On a force-feedback glove, the middle section of the little finger needs a soft cover that joins its neighbours and carries a tape guide. Measure from the middle joint, with z toward the fingertip. The cover behind it ends at z −2 with an inside radius of 10.7 mm, and the joint between them bends from 0 to 100°. The fingertip's cover begins at z 14 and is 9.9 mm in outside radius at z 18. An elastic band 7 mm wide, 11.1 mm in inside radius and centred at z 10, is sewn on over the back of the finger, reaches 80° down each side and holds the guide. It is worn indoors for an hour at a time; 100 are needed a year.

The cover must fold with the joint and still give the band a steady seat, so I use 0.8 mm stretch fabric, set on a finger form and trimmed. Under the band its outside radius is about 11.1 mm from z 6 to z 13, so the band lies flat.

Toward the fingertip it narrows to 10.7 mm at z 18. Less the cloth, that leaves 9.9 mm inside, which just takes the next cover for sewing. Toward the hand it runs back to z −6 and tapers to 9.3 mm, so 4 mm of it tuck inside the cover behind for sewing. One smooth curve through these radii leaves no step to rub.

A plain tube can't follow the joint to 100°. Over the back, at a radius of 10.7 mm, that bend asks for 10.7 × 1.75 = 19 mm more cloth, but only 8.5 mm lie free between the cover behind and the band, and they would have to stretch to three times their length. So the back is cut 10 mm longer there and gathered at the joint in two crosswise folds, each 2.5 mm high; the 18.5 mm of cloth then stretch by about half. The folds stand outward, off the knuckle, and die out toward the sides, where the bend asks for less. They lie between z −0.4 and 3.4, because on a straight finger this guide and the one behind it leave only z −0.5 to 3.5 free.

CAD program (build123d, mm):

```python
"""Little second sleeve."""

from build123d import *

CLOTH = 0.8
FINGERS = {  # knuckle x, z, spread, bend, first and second phalanx, gusset, band, lead of the brake lane
    "Index": (22.5, -7, -1, 3, 40, 23, 24, 31, 6),
    "Middle": (-2, -7, -1, 3, 40, 23, 24, 31, 6),
    "Ring": (-25, -19, -7, 3, 40, 23, 24, 31, 6),
    "Little": (-49.5, -31, -16, 3, 32, 19, 21, 25, 2),
}
SECOND_BAND = 10
THUMB_L = 40
THUMB_GUSSET = 11
THUMB_BAND = 15
GUSSET_R, SLEEVE_R, BAND_SEAT, TIP_R, TIP_L = 11.5, 11.8, 11.1, 9.9, 24
THIMBLE_AT = 4
THIMBLE_R = 12.5
THIMBLE_WALL = 1.7
THUMB_GROW = 1.5  # the thumb's thimble, panel and sleeve are this much larger in radius: 19.8 inside the cloth, and open at the sides
TIP_PANEL = 1.1
MEMBRANE = 0.5
FOLD_R, FOLD_RISE, FOLD_T = 10.85, 2.5, 1.8  # folds over the back of the joint: the sleeve's radius there, their height, and two layers of cloth with 0.2 between
FOLDS = [(0, FOLD_RISE, z) for z in (0.5, 2.5)]  # discs set toward the back, so that the folds die out at the sides; up and down, they hold 10 more of cloth


def sleeve_form(profile, grow=0.0):
    """A finger's shape from (radius, z) points; a radius of 0 closes the tip."""
    points = [(r + grow, z) if r else (0, z + grow) for r, z in profile]
    with BuildPart() as form:
        with BuildSketch(Plane.XZ):
            with BuildLine():
                if points[-1][0]:
                    Spline(*points)
                    Line(points[-1], (0, points[-1][1]))
                else:
                    Spline(*points[:-3])
                    Line(*points[-4:-2])
                    Spline(*points[-3:], tangents=((0, 1), (-1, 0)))
                Polyline((0, points[-1][1]), (0, points[0][1]), points[0])
            make_face()
        revolve(axis=Axis.Z)
    return form.part


def gusset_profile(length):
    return [(GUSSET_R, -4), (GUSSET_R, length)]


def first_profile(gusset, band, length, rim):
    neck = GUSSET_R - CLOTH
    swell = [(SLEEVE_R, (band + length) / 2 + 1)] * (length - band > 15)
    return [(neck, -6), (neck, gusset / 4), (neck, gusset - 4), (neck + 0.1, gusset - 0.5), (BAND_SEAT, band - 1.5), (BAND_SEAT + 0.05, band + 3), *swell, (rim, length - 2)]


def second_profile(length):
    return [(9.3, -6), (10.3, -3), (10.7, 0), (BAND_SEAT, SECOND_BAND - 4), (BAND_SEAT, SECOND_BAND + 3), (TIP_R + CLOTH, length - 1)]


PAD_R = THIMBLE_R - THIMBLE_WALL - TIP_PANEL - MEMBRANE
PROFILES = {
    "Gusset": gusset_profile(FINGERS["Index"][6]),
    "Little gusset": gusset_profile(FINGERS["Little"][6]),
    "Thumb gusset": gusset_profile(THUMB_GUSSET),
    "First sleeve": first_profile(*FINGERS["Index"][6:8], FINGERS["Index"][4], GUSSET_R),
    "Little first sleeve": first_profile(*FINGERS["Little"][6:8], FINGERS["Little"][4], GUSSET_R),
    "Thumb sleeve": first_profile(THUMB_GUSSET, THUMB_BAND, THUMB_L, PAD_R + THUMB_GROW + CLOTH),
    "Second sleeve": second_profile(FINGERS["Index"][5]),
    "Little second sleeve": second_profile(FINGERS["Little"][5]),
    "Tip sleeve": [(9.2, -5), (TIP_R, -1), (9.5, 2.5), (PAD_R, THIMBLE_AT + 1), (PAD_R, 14.5), (5.4, 21.5), (0, TIP_L)],
    "Thumb tip sleeve": [(9.8, -5), (10.4, -2), *((PAD_R + THUMB_GROW, z) for z in (2.5, THIMBLE_AT + 1, 14.5)), (5.4 + THUMB_GROW, 22.5), (0, TIP_L + THUMB_GROW)],
}
profile = PROFILES["Little second sleeve"]

with BuildPart() as section:  # one section to a phalanx
    add(sleeve_form(profile))
    with Locations(*FOLDS):
        Cylinder(FOLD_R, FOLD_T)
    add(sleeve_form(profile, -CLOTH), mode=Mode.SUBTRACT)
    with Locations(*FOLDS):
        Cylinder(FOLD_R - CLOTH, FOLD_T - 2 * CLOTH, mode=Mode.SUBTRACT)  # the folds are hollow

result = section.part
```
